- Encloses a pair of spur gears on a hand-tilted rotary table and carries the outer end of the crank's pinion.
- Datum: a flat joint face 148 mm across, with a round register 121.97 mm across and 3 mm high. Stations run outwards from the face.
- In the face, on a 133 mm circle: a 6 mm dowel at the top, standing out 8 mm, and three M6 threads, 13 mm deep, at 60°, 180° and 300° from it.
- Wheel: 85.5 mm across, axis 16.5 mm below the register's centre, at 17 to 37. Its screw head reaches 44.5.
- Pinion: 36 mm across, axis 41.25 mm above the centre. Its 20 mm journal needs a bush, 25 mm outside and 20 mm long, in line with another bush behind the joint face.
- Bush load: 0.74 kN from the teeth + 0.6 kN from the hand = 1.3 kN.
- The crank arm turns at station 91; fingers must fit behind it.
- Below, towards the middle of the table, stay within 82 mm of the centre: a lifting eye is there.
- Grease enters by an M6 nipple. Coolant outside. Yearly need: 30.

Both gears reach 59.25 mm from the register's centre, so one round bore of 122 mm clears each by 1.75 mm. That makes the case a simple cup, which I turn from grey iron and paint.

The cup is 46 mm deep, 1.5 mm beyond the wheel's screw head. Its end wall is 20 mm thick and holds the pinion's bush over its whole length: 1,300 / (20 × 20) = 3.3 MPa. The case ends at station 66, which leaves 25 mm for fingers behind the crank.

The bore fits over the register and a 6 mm dowel fixes the angle. Without the dowel the case could turn, and the two pinion bushes would no longer line up.

The side wall is 13 mm thick, enough for three long M6 screws to run through it. Their heads sink 16 mm into the end wall, clear of the hand. The nipple sits in the side at station 27, the middle of the gears. It reaches 83.5 mm from the centre, but points away from the middle of the table and so from the lifting eye.

The part in build123d (millimetres):

```python
"""Gear case. The joint face lies at z = 139, and stations run from there along +Z. Up is +X; +Y points away from the middle of the table."""

from math import dist
from build123d import *

PITCH = {4: 0.7, 6: 1, 8: 1.25, 10: 1.5, 12: 1.75, 16: 2}
CLEAR = {6: (6.6, 11), 8: (9, 15), 10: (11, 18)}  # hole and counterbore for a cap screw
THRUSTS = {20: (35, 10, 21, 0.3, 5.556, 13), 40: (60, 13, 42, 0.6, 7.144, 19)}
TILT_SHAFT_D = 20
TILT_BUSH_D = 25
TILT_BUSH_L = 20
CAP_OUT = 132
MODULE = 1.5
PINION_TEETH = 22
SPUR_TEETH = 55
SPUR_Y = 156
SPUR_W = 20
SPUR_DISTANCE = MODULE * (PINION_TEETH + SPUR_TEETH) / 2
CASE_D, CASE_BORE, CASE_RISE, CASE_FOOT, CASE_END = 148, 122, 16.5, 139, 205  # outside, bore, height of its centre above the wheel's axis, joint face, outer end
HIGH = (Align.CENTER, Align.CENTER, Align.MAX)
FLIP = Rot(180, 0, 0)
TO_BACK = Rot(-90, 0, 0)


def circle(d, count, z, start=0, way=Location()):
    return [Rot(0, 0, start + 360 * k / count) * Pos(d / 2, 0, z) * way for k in range(count)]


def tapped(size, length, **more):
    pitch = more.get("pitch", PITCH[size])
    return dict(d=round(size - pitch + 0.01, 1), depth=length + 3 * pitch, tap=size, tap_depth=length) | more


def counterbored(size, sink, depth):
    return dict(d=CLEAR[size][0], depth=depth, counterbore=[CLEAR[size][1], sink])


CAP_BACK, CASE_ROOF = CAP_OUT + THRUSTS[TILT_SHAFT_D][1], CASE_END - TILT_BUSH_L
CASE_SCREWS, CASE_DOWEL = circle(133, 3, CASE_END, 60), circle(133, 1, CASE_FOOT)
CASE_NIPPLE = Pos(0, CASE_D / 2, SPUR_Y + SPUR_W / 2) * TO_BACK
SINKS = {"ring": 7, "wheel": 11, "trunnion": 11, "vernier": 11.5, "cap": CAP_BACK - CAP_OUT, "case": 16}  # depth of the screws' heads
NIPPLE_HOLE = tapped(6, 9, depth=36, counterbore=[10, 1])
CASE_SEATS = [([place * FLIP for place in CASE_DOWEL], dict(d=6, depth=9, ream=True)),
              ([Pos(SPUR_DISTANCE - CASE_RISE, 0, CASE_ROOF) * FLIP], dict(d=TILT_BUSH_D, depth=TILT_BUSH_L + 2, ream=True))]
CASE_HOLES = [(CASE_SCREWS, counterbored(6, SINKS["case"], CASE_END - CASE_FOOT)), ([CASE_NIPPLE], NIPPLE_HOLE)]
GEAR_CASE = [(0, CASE_ROOF), (CASE_BORE, CASE_ROOF), (CASE_BORE, CASE_FOOT, 0.5), (CASE_D, CASE_FOOT, 0.5), (CASE_D, CASE_END, 1), (0, CASE_END)]


def corners(outline):
    """A half section as (radius, station) points, with its chamfers."""
    plain, points = [(p[0] / 2, p[1]) for p in outline], []
    for k, (p, (_, _, *size)) in enumerate(zip(plain, outline)):
        sides = plain[k - 1], plain[(k + 1) % len(plain)]
        points += [tuple(a + (b - a) * size[0] / dist(p, q) for a, b in zip(p, q)) for q in sides] if size else [p]
    return points


def section(outline):
    with BuildSketch(Plane.XZ) as half:
        Polygon(*corners(outline), align=None)
    return half.sketch


def hole(d, depth, tap=0, tap_depth=0, counterbore=(), countersink=0, **_):
    with BuildPart() as drilled:
        with Locations((0, 0, 1)):
            for size, deep in [(d, depth), *[(tap, tap_depth)] * bool(tap), *[counterbore] * bool(counterbore)]:
                Cylinder(size / 2, deep + 1, align=HIGH)
        if countersink:
            Cone(0, countersink / 2, countersink / 2, align=HIGH)
    return drilled.part


def holes(table):
    return [place * shape for places, size in table for shape in [hole(**size)] for place in places]


with BuildPart() as case:
    revolve(section(GEAR_CASE), Axis.Z)
    add(holes(CASE_SEATS + CASE_HOLES), mode=Mode.SUBTRACT)

result = case.part
```
